A sweeper's folding brush arm begins with a steel channel that holds a lifting actuator. This part keeps spray off it. Datum: the arm's pivot axis and the channel's top face; u runs outward along the arm, in mm.

- Channel: 100 wide, ending at u = 212, with M4 threads in its top at u = 190, 25 either side.
- A round flange, 70 across, sits on the channel around the pivot.
- A crank inside swings out to u = 232, its top 25 below the channel's top face.
- When the arm is folded, a motor 72 across stands under the root: axis at u = 23, 35 off centre, its top 58 below the channel's top.
- Cables and links enter from below. With the brush raised, the upper link's top lies 81 below the channel's top face where it passes u = 244.
- Stones, washing, sun; painted.

Two a machine, 200 a year, the same on both sides.

It is a cap, open below and toward the pivot, that sits on the channel's top under two button screws. From there it hangs 80 mm down, 134 mm wide, over the channel and actuator.

The pivot end stops at u = 37, 2 mm clear of the flange. The far wall stands at u = 244, outside the swinging crank, and its lower edge ends 1 mm above the raised link.

The lower corner near the pivot is rounded to 55 mm. Left square, its side wall would begin at u = 40, while the folded arm's neighbour, the motor, reaches about u = 44 there.

The shape is the same left and right, so one mould makes 200 a year. It draws straight off: walls 3 mm thick throughout, 2° of draft, no undercut, and 15 mm radii round the top that also shed stones. ABS is tough enough for that, and takes paint.

The model, in CadQuery:

```python
"""Root cover. x is the brief's u; z is the height above the road, and the channel's top face lies at CARRIER_Z."""

import math
import cadquery as cq

CARRIER_Z = 395
CLEAR = {3: 3.4, 4: 4.5, 5: 5.5, 6: 6.6, 8: 9, 10: 11, 12: 13.5}

ROOT_COVER_SCREWS = [(190, -25), (190, 25)]
MOULDED = 3
DRAFT = math.tan(math.radians(2))


def drafted(length, width, radius, base, low, high, inset):
    """Walls that lean in from a plan at the height of base."""
    sections = []
    for z in (low, high):
        gap = inset + (z - base) * DRAFT
        section = cq.Sketch().rect(length - 2 * gap, width - 2 * gap).vertices().fillet(radius - gap)
        sections.append(section.moved(cq.Location(cq.Vector(length / 2, 0, z))))
    return cq.Workplane("XY").placeSketch(*sections).loft(ruled=True)


ROOT_SKIRT_Z = 315
ROOT_HEEL_R = 55  # the raised inner brush's motor stands under this corner of the stowed arm's cover


def root_body(inset):
    return (
        drafted(244, 134, 24, ROOT_SKIRT_Z, ROOT_SKIRT_Z - inset, CARRIER_Z + MOULDED - inset, inset)
        .faces(">Z")
        .edges()
        .fillet(15 - inset)
    )


trim = (
    cq.Workplane("XZ")
    .polyline([(37, 410), (40, ROOT_SKIRT_Z), (250, ROOT_SKIRT_Z), (250, 410)])
    .close()
    .extrude(100, both=True)
    .edges(cq.selectors.NearestToPointSelector((40, 0, ROOT_SKIRT_Z)))
    .fillet(ROOT_HEEL_R)
)

screw_holes = (
    cq.Workplane("XY", origin=(0, 0, CARRIER_Z))
    .pushPoints(ROOT_COVER_SCREWS)
    .circle(CLEAR[4] / 2)
    .extrude(MOULDED)
)

cover = root_body(0).cut(root_body(MOULDED)).intersect(trim).cut(screw_holes)

result = cover
```
